- One of four legs of a wheeled patio grill; this one stands on a foot, at the front right.
- Datum: the floor point under the firebox's axis; "out" is to the right.
- Top: welded to the front face of an upright steel plate, 156 mm forward, which begins 172 mm out, reaches down to 744 mm there and hangs from a steel sheet whose underside is 794 mm up.
- Foot: a cap, made to suit, 247 mm out and 239 mm forward, held by one screw from the rear.
- A cross brace lies on the front, screwed on at heights of 325 and 389 mm; no screw may show there.
- A 6 mm shelf wire enters from the inner side at 408 mm.
- Firebox to clear: 224 mm radius down to 742 mm, then narrowing at 28° from vertical to its floor at 640 mm.
- Load: 170 N upwards and 25 N fore and aft at the foot.
- Rain and wet paving.
- 100,000 a year.

The leg starts beside the firebox, passes under its taper and ends in a wide stance. One bend does this: the upper part leans in at 37° to a knee 124 mm out and 668 mm up, and the lower part splays out to the foot.

It is mild steel tube, 38.1 × 1.5 mm, bent on a mandrel at 76 mm radius, two diameters. The foot stands 123 mm further out than the knee and 64 mm further forward, which makes a lever of 139 mm. At the knee, 170 N × 0.139 m = 24 N·m; over 1,519 mm³ that is 16 MPa. Stiffness matters more: 25 N at the foot bends the leg about 0.6 mm.

The holes are drilled in a jig after bending. At each brace screw the rear wall has a 10 mm hole that lets the head through, and the front wall a 5.5 mm hole that the head bears on from inside. The wire has a 6.6 mm hole in the inner wall only, and the foot screw a 3.3 mm pilot. An 8 mm vent lies above the knee. Powder coating follows welding.

The model, in FreeCAD:

```python
"""Front right leg, drawn in its own leaning plane: the origin is on the grill's middle line, level with the knee, which lies 124 mm out from it; x points out, y up the plane and z to the front."""

from math import acos, cos, radians, sin, tan

import FreeCAD as App
import Part
from FreeCAD import Vector

wall = 3
leg_d, leg_wall, leg_bend_r = 38.1, 1.5, 76
knee_x, knee_z, leg_splay, leg_lean, leg_flare = 124, 668, 10.5, 5.5, 37
leg_top_z = 780
vent_d, vent_up = 8, 102  # a hole in each leg's outer side, above the knee
foot_wall = 2.5
foot_edge = 6
foot_screw_h = 28
brace_screws, access_d = (280, 345), 10
wire_z = 408
cross_d = 6
m5_hole = 5.5


def leg_point(down):
    """A point on a leg's axis in the cart's plane, so far below the knee."""
    return Vector(knee_x + down * tan(radians(leg_splay)), -down, 0)


def down_at(z):
    return (knee_z - z) / cos(radians(leg_lean))


leg_tilt = acos(cos(radians(leg_splay)) * cos(radians(leg_lean)))
foot_r = leg_d / 2 + foot_wall
front_leg_z = (foot_r - foot_edge) * sin(leg_tilt) + foot_edge - (foot_edge - wall) * cos(leg_tilt)

low, knee = leg_point(down_at(front_leg_z)), leg_point(0)
rise = leg_top_z - knee_z
lower = knee - low
upper = Vector(rise * tan(radians(leg_flare)), rise * cos(radians(leg_lean)), rise * sin(radians(leg_lean)))
angle = lower.getAngle(upper)
taken = leg_bend_r * tan(angle / 2)

along = Vector(lower).normalize()
up = Vector(upper).normalize()
normal = lower.cross(upper).normalize()
side = normal.cross(along)  # towards the inside of the bend

bend_start = knee - along * taken
bend_mid = bend_start + along * (leg_bend_r * sin(angle / 2)) + side * (leg_bend_r * (1 - cos(angle / 2)))
bend_end = knee + up * taken
path = Part.Wire([
    Part.LineSegment(low, bend_start).toShape(),
    Part.Arc(bend_start, bend_mid, bend_end).toShape(),
    Part.LineSegment(bend_end, knee + upper).toShape(),
])


def rod(r):
    """A solid round bar along the leg's axis."""
    profile = Part.Wire([Part.makeCircle(r, low, along)])
    return path.makePipeShell([profile], True, False)


part = rod(leg_d / 2).cut(rod(leg_d / 2 - leg_wall))

# Each hole: a point on the axis, the way it is drilled, its size, and whether it passes both walls.
across = Vector(0, 0, 1)
holes = [(leg_point(down), across, d, d < access_d) for down in brace_screws for d in (m5_hole, access_d)]  # the head passes the near wall
holes.append((knee + up * vent_up, up.cross(normal), vent_d, False))
holes.append((leg_point(down_at(wire_z)), Vector(1, 0, 0), cross_d + 0.6, False))
holes.append((low + along * (foot_screw_h - wall), across, 3.3, False))

for at, way, d, through in holes:
    drill = Part.makeCylinder(d / 2, 50 if through else 25, at - way * 25, way)
    part = part.cut(drill)

result = part
Part.show(result)
```
